- Closes the inboard end of a steered wheel's drive against rain and carries its cable socket.
- Datum: the steering axis, which crosses the wheel's axis at a right angle. Distances run inboard along the wheel's axis.
- Motor housing: spigot 67.96 in diameter from 74 to 89, O-ring at 85, shoulder of 72 at 74, two M3 threads at 79, front and rear.
- Brake and encoder, 46 in diameter, reach 109, and their screw heads 110.7. Leads up to 3.5 mm lie round them.
- Socket: M14 x 1 stud 6 long, flange 17, standing 12.5 high; it points up at 102.
- The finished drive passes a 78 mm hole with a notch 20 wide, up to 51 from the wheel's axis.
- The hull's flat side stands 120 from the steering axis, and the drive swings past it.
- For 80 robots with four wheels: 320 a year.

The hull is the hard limit. A square-edged cover 72 in diameter, ending at 113.5, would swing out to 119.1 mm. A 4 mm chamfer on the rim brings that down to 117.9 and leaves 2.1 mm to the hull.

The part is a cup turned from 6061 bar. Its mouth has a bore of 68 that slides over the O-ring, with a lead-in so that its rim doesn't cut the ring. The wall there is 2 mm, but only 0.5 mm in the bore's last millimetre, where the socket's flat runs over it; the flange doesn't bear on that strip. Deeper in, the bore narrows to 54. That leaves 4 mm round the encoder for the leads, and a wall thick enough for the socket's thread.

A milled flat, 34.5 from the axis, gives the round flange an even seat 20 mm wide. Below it the M14 x 1 thread has 7.5 mm of metal for a 6 mm stud. The socket's top is then at 47, inside the notch. Two cross holes take the M3 screws. They slide over the O-ring when the cover goes on, and it swells up to 0.35 mm into them, so sharp inner edges could cut it. Those edges are rounded to 0.5 mm before the cover is anodised. Anodising protects the outside.

The part in CadQuery (millimetres):

```python
"""Motor cover. The origin is where the steering axis crosses the wheel's axis; z runs outward, so distances inboard are negative, and x points down."""

import cadquery as cq

CLEAR = {3: 3.4, 4: 4.5, 5: 5.5, 6: 6.6}

GEARBOX_D = 68
COVER_MOUTH, COVER_END, MOTOR_D, COVER_SCREW_Z, COVER_STEP, COVER_BORE = -74, -113.5, 72, -79, -93.5, 54
MOTOR_SOCKET_M = 14
MOTOR_SOCKET_Z = -102
MOTOR_SOCKET_R = 34.5
MOTOR_COVER_OUTSIDE = [(MOTOR_D - 8, COVER_END), (MOTOR_D, COVER_END + 4), (MOTOR_D, COVER_MOUTH - 0.3), (MOTOR_D - 0.6, COVER_MOUTH)]
MOTOR_COVER_INSIDE = [(0, COVER_END + 2), (COVER_BORE, COVER_END + 2), (COVER_BORE, COVER_STEP), (GEARBOX_D, COVER_STEP), (GEARBOX_D, COVER_MOUTH - 1.5), (GEARBOX_D + 1, COVER_MOUTH)]
MOTOR_COVER_FLAT = (COVER_END - 2, MOTOR_SOCKET_Z + 9.5)
COVER_HOLE_R = 0.5  # rounds the cross holes' inner edges, which slide over the O-ring

contour = [*MOTOR_COVER_OUTSIDE, *MOTOR_COVER_INSIDE[::-1], (0, COVER_END)]
cover = (
    cq.Workplane("XZ")
    .polyline([(d / 2, z) for d, z in contour])
    .close()
    .revolve(360, (0, 0), (0, 1))
)

# flat around the motor socket
z0, z1 = MOTOR_COVER_FLAT
flat = (
    cq.Workplane("XY")
    .box(MOTOR_D - MOTOR_SOCKET_R, 2 * MOTOR_D, z1 - z0, centered=(False, True, False))
    .translate((-MOTOR_D, 0, z0))
)
cover = cover.cut(flat)

# cross holes for the cover screws
screws = (
    cq.Workplane("XZ", origin=(0, 0, COVER_SCREW_Z))
    .circle(CLEAR[3] / 2)
    .extrude(MOTOR_D, both=True)
)
cover = cover.cut(screws)

# motor socket
socket = (
    cq.Workplane("YZ", origin=(-MOTOR_SOCKET_R, 0, MOTOR_SOCKET_Z))
    .circle(MOTOR_SOCKET_M / 2)
    .extrude(9)
)
cover = cover.cut(socket)

cover = (
    cover.edges()
    .filter(lambda e: abs(e.Center().z - COVER_SCREW_Z) < 1 and abs(abs(e.Center().y) - GEARBOX_D / 2) < 0.1)
    .fillet(COVER_HOLE_R)
)

result = cover
```
